- Closes the top of a small quadcopter's slide-in battery pack for good, and keeps the charge board inside from lifting when a USB plug is pushed in.
- Datum: centre line, mid-length, ground; y rearward, z up, mm.
- Case: rim at z 15.7, walls 1.1 thick. Half outline (9.5, −15.9), (10.3, −14.3), (10.3, 25.9), (9.2, 27.3), (6, 28.8), (0, 29.3).
- Cell in the case: top at z 15.3, y −9.9 to 20.1, 17 wide with rounded edges. It may swell a little with age.
- Charge board: top at z 12.7, resting on ribs at x ±6.3; free of components at (±6.3, 25.4).
- Aircraft's bay: its ceiling is at z 16.9, and the pack slides in under it, front end first. Once the pack is home, the body of the aircraft's battery plug stands 0.2 mm ahead of it, from z 13.0 to 18.3.
- Quantity: 300,000 a year.

Only 1.2 mm lies between the case's rim and the bay's ceiling. The lid is a flat ABS plate 1.0 mm thick, which leaves 0.2 mm for sliding. Screws or clips would not fit in that height, and the pack is never opened, so it is glued to the rim. ABS bonds well.

Two lips on the underside, 1.0 mm wide and 30 mm long, drop 0.4 mm inside the case's side walls and centre the lid sideways while the glue sets. They run over the cell's rounded edges, so the free height over its middle is kept for swelling. Nothing on the lid or the case sets the lid lengthwise, and if it is glued more than 0.2 mm too far forward, it meets the aircraft's battery plug before the pack is home. The gluing fixture must therefore hold the front ends of lid and case flush, within 0.1 mm.

Two posts, 1.2 mm across, reach down to 0.15 mm above the charge board, right over its ribs. The board cannot lift, yet it is not clamped when the pieces vary.

The top front edge is chamfered by 0.7 to 0.8 mm, so that the pack finds its way under the ceiling. The lid's sides draw in slightly toward the top, so that it leaves the tool.

CAD program (CadQuery, mm):

```python
"""Battery lid."""

import math
import cadquery as cq

RIB = 1.0
DRAFT = 1.0
LEAN = math.tan(math.radians(DRAFT))
SEAM = 18.6
SIDE, WAIST, FRONT, TAIL = 14.5, 12.6, -26.3, 29.3
PLAN = [(SIDE, FRONT), (SIDE, -8.1), (WAIST, -5.4), (WAIST, 9.2), (SIDE, 10.6), (11.6, 24.2), (9.2, 27.3), (6, 28.8), (0, TAIL)]
PLAY = 0.1
PEG_D = 1.2
BOARD_THICK = 0.8
CHARGE_Z = 11.9
CHARGE_PLAN = [(8.8, 22.4), (8.8, 25.4), (4.8, 27.6)]
CHARGE_RIB_X = 6.3
PACK_HALF = 10.3
PACK_FRONT = -15.9
PACK_TOP = 16.7
PACK_WALL = 1.1
PACK_NOSE = 0.8
PACK_PLAN, LID_Z = [(PACK_HALF - PACK_NOSE, PACK_FRONT), (PACK_HALF, PACK_FRONT + 2 * PACK_NOSE), (PACK_HALF, 25.9), *PLAN[-3:]], PACK_TOP - RIB
CELL_SIZE = (17, 30, 7)
PROTECTION_SIZE = (16, 2, 4.5)
SOCKET_SIZE = (8.4, 2.8, 3.2)


def both_sides(half):
    return [*half, *((-x, y) for x, y in reversed(half) if x)]


def level(half, inset=0.0):
    """The corners of the whole outline, drawn in by inset, with mitred corners."""
    points = [cq.Vector(x, y) for x, y in both_sides(half)]
    inward = [cq.Vector(0, 0, 1).cross(b - a).normalized() for a, b in zip(points, points[1:] + points[:1])]
    corners = [p + (m + n) * (inset / (1 + m.dot(n))) for p, m, n in zip(points, inward[-1:] + inward, inward)]
    return [(p.x, p.y) for p in corners]


PARTITION = PACK_WALL + PLAY
CELL_FRONT = PACK_FRONT + SOCKET_SIZE[1] + PARTITION
CELL_BACK = CELL_FRONT + PROTECTION_SIZE[1] + CELL_SIZE[1]
CELL_Y = CELL_BACK - CELL_SIZE[1] / 2


def pack_level(z, inset=0.0):
    return level(PACK_PLAN, inset + (SEAM - z) * LEAN)


def make_battery_lid():
    lid = (
        cq.Workplane("XY", origin=(0, 0, LID_Z))
        .polyline(pack_level(LID_Z)).close()
        .workplane(offset=RIB)
        .polyline(pack_level(PACK_TOP, 0.06)).close()
        .loft(ruled=True)
    )
    nose = (
        cq.Workplane("YZ")
        .polyline([(PACK_FRONT, PACK_TOP), (PACK_FRONT, PACK_TOP - 0.7), (PACK_FRONT + PACK_NOSE, PACK_TOP)])
        .close()
        .extrude(PACK_HALF, both=True)
    )
    # locating lips, and two posts that keep the charge board on its ribs
    lips = (
        cq.Workplane("XY", origin=(0, CELL_Y, LID_Z))
        .rarray(2 * (PACK_HALF - PACK_WALL - 2 * PLAY) - RIB, 1, 2, 1)
        .rect(RIB, CELL_SIZE[1])
        .extrude(-0.4)
    )
    posts = (
        cq.Workplane(cq.Plane(origin=(0, CHARGE_PLAN[1][1], LID_Z), xDir=(1, 0, 0), normal=(0, 0, -1)))
        .rarray(2 * CHARGE_RIB_X, 1, 2, 1)
        .circle(PEG_D / 2)
        .extrude(LID_Z - (CHARGE_Z + BOARD_THICK + 1.5 * PLAY), taper=DRAFT)
    )
    return lid.cut(nose).union(lips).union(posts)


result = make_battery_lid()
```
